A robot backs onto its dock and charges through two contacts on its tail. Design the contact.

The dock's sprung finger, 10 mm wide, presses on it and wipes across it each time the robot parks, up to 25 mm off centre to either side. It carries 5 A at up to 29.4 V. The contacts sit on a plastic block whose flat front is 86 x 38 mm, one above the other with centres 25 mm apart. For each contact the block has two 3.4 mm holes, 28 mm to either side of its middle, and the current must leave through them to cable tags behind.

Nothing may catch the finger. The surface must stay conductive for years of daily docking in hotel air, under wet cleaning cloths. 6,000 a year.

The finger can land anywhere within 60 mm, so the strip is 80 mm long, and 10 mm high. That leaves 15 mm between the two strips, which keeps the poles well apart.

Brass conducts well and cuts cleanly. Its 30 mm² section carries 5 A at 0.17 A/mm², so current does not set the thickness. The screws do: at 3 mm a countersink 6.72 mm wide goes 1.7 mm deep and still leaves a solid land below. When the robot parks off centre, the finger reaches the screw positions, so the heads must lie flush. The same screws take the current through the block.

The outline is laser-cut with 3 mm corner radii, then drilled and countersunk. Tumbling takes off the burrs, and 10 µm of nickel keeps the brass from tarnishing under damp cloths.

CAD program (OpenSCAD, mm):

```openscad
// Charging strip.

$fn = 96;

CONTACT = [80, 10, 3];
CONTACT_HOLES = 56;
CONTACT_SINK = 6.72;
CLEAR = 3.4;  // clearance hole for M3
CORNER = 3;
eps = 0.01;

length = CONTACT[0];
width = CONTACT[1];
thick = CONTACT[2];

// A through hole with a 90 degree countersink, its mouth at z = 0.
module countersink_hole(r, sink_r, depth) {
    rotate_extrude()
        polygon([
            [0, -depth - eps],
            [r, -depth - eps],
            [r, r - sink_r],
            [sink_r + eps, eps],
            [0, eps]
        ]);
}

difference() {
    linear_extrude(thick)
        offset(r = CORNER)
            square([length - 2 * CORNER, width - 2 * CORNER], center = true);

    for (x = [-CONTACT_HOLES / 2, CONTACT_HOLES / 2])
        translate([x, 0, thick])
            countersink_hole(CLEAR / 2, CONTACT_SINK / 2, thick);
}
```
